On a die casting robot this box joins the tool's two arms to the robot and keeps its valves dry in release spray. From the centre of the robot's flange, x forward, it bolts to ISO 9409-1-50-4-M6 at x 0, and takes a tube flange at y -75 and another at y 75, both centred at x 40 (30 mm spigot, four M4 at 28 mm radius). Inside goes a valve block 86 x 24 mm and 52 mm high, on two M4 74 mm apart at z 37, with its exhaust at y -22; a conduit enters from below by an M36 x 1.5 gland at x 40, y -20, a removable lid must give access from the front, one arm carries about 7 kg at y -478, and 200 are needed a year.

The arms pull on the side walls, so walls and mounting face should be one piece. I mill the box from 6061-T6, which needs no tooling and holds the spigot and both side bores in true position.

It is 78 mm deep, 150 mm wide and 116 mm high. The back and side walls are 8 mm, which gives M4 threads two diameters of grip. The loaded arm puts 7 x 9.81 x 0.403 = 28 N m on its flange, or about 350 N on each of the two stretched screws.

A 4 mm spigot centres the box on the robot. The valves' exhaust passes straight through the back wall into a G 1/8 silencer, and a second port low down lets the box breathe and drain.

The front has a 2 mm rebate for a foam gasket, so the lid seats on metal. The pocket's corners have 20 mm radius, which leaves solid metal for the lid screws.

The part in CadQuery (millimetres):

```python
"""Tool box."""

import cadquery as cq

PIPE = 9.73  # thread G 1/8
PITCH = {4: 0.7}
TAP_DRILL = {4: 3.3}
CLEAR = {6: 6.6}
LEAD, PLAY = 0.5, 0.04  # lead-in chamfer, a spigot's play in its seat
FOAM_GAP = 2

SMALL_CORD = 1.5
SMALL_DEEP = 1.2
FLANGE_PILOT = 31.5
TOOL_DOWEL = [(0, 25)]
TOOL_BOX, TOOL_BACK, TOOL_POCKET = (78, 150, 116), 8, (134, 102, 20)
LID_REBATE = (144, 112, 25)  # the foam gasket lies in it, and the lid seats on the metal round it
TOOL_AXIS = 40
COLLAR_PILOT = 30
TOOL_SPIGOT = 4
VALVE_UP = 37
VALVE_THREADS = [(-37, VALVE_UP), (37, VALVE_UP)]
EXHAUST_Y, EXHAUST_SEAL = -22, 10
VENT_THREADS = [(EXHAUST_Y, VALVE_UP), (EXHAUST_Y, -45)]


def rounded(length, width, r):
    return cq.Sketch().rect(length, width).vertices().fillet(r)


back = cq.Workplane("YZ", origin=(TOOL_BACK, 0, 0))
front = cq.Workplane("YZ", origin=(TOOL_BOX[0], 0, 0))
side = cq.Workplane("XZ", origin=(TOOL_AXIS, -TOOL_BOX[1] / 2, 0))
bottom = cq.Workplane("XY", origin=(0, 0, -TOOL_BOX[2] / 2))


def make_tool_box():
    box = cq.Workplane("YZ").placeSketch(rounded(*TOOL_BOX[1:], 2)).extrude(TOOL_BOX[0])
    box = (
        box.copyWorkplane(cq.Workplane("YZ"))
        .circle((FLANGE_PILOT - PLAY) / 2)
        .extrude(-TOOL_SPIGOT)
        .faces("<X")
        .edges()
        .chamfer(LEAD)
    )

    # pocket and lid rebate
    box = box.copyWorkplane(back).placeSketch(rounded(*TOOL_POCKET)).cutBlind(TOOL_BOX[0] - TOOL_BACK)
    box = box.copyWorkplane(front).placeSketch(rounded(*LID_REBATE)).cutBlind(-FOAM_GAP)

    # flange screws and dowel
    box = box.copyWorkplane(back).polarArray(25, 45, 360, 4).hole(CLEAR[6], TOOL_BACK)
    box = box.copyWorkplane(back).pushPoints(TOOL_DOWEL).hole(6.1, TOOL_BACK)

    # lid threads
    box = box.copyWorkplane(front).rarray(135, 101, 2, 2).hole(4, 10)
    box = box.copyWorkplane(front).rarray(135, 101, 2, 2).hole(TAP_DRILL[4], 10 + 2 * PITCH[4])

    # collar seats and threads, through both side walls
    box = box.copyWorkplane(side).hole(COLLAR_PILOT)
    box = box.faces("<Y or >Y").edges("%CIRCLE").chamfer(LEAD)
    box = box.copyWorkplane(side).polarArray(28, 45, 360, 4).hole(4)

    # cable gland
    box = (
        box.copyWorkplane(bottom)
        .pushPoints([(TOOL_AXIS, -20)])
        .circle(36 / 2)
        .cutBlind((TOOL_BOX[2] - TOOL_POCKET[1]) / 2)
    )

    # valve and vents
    box = box.copyWorkplane(back).pushPoints(VALVE_THREADS).hole(4, TOOL_BACK)
    box = box.copyWorkplane(back).pushPoints(VENT_THREADS).hole(PIPE, TOOL_BACK)
    box = box.copyWorkplane(back).pushPoints(VENT_THREADS[:1]).hole(EXHAUST_SEAL + 2 * SMALL_CORD, SMALL_DEEP)
    return box


result = make_tool_box()
```
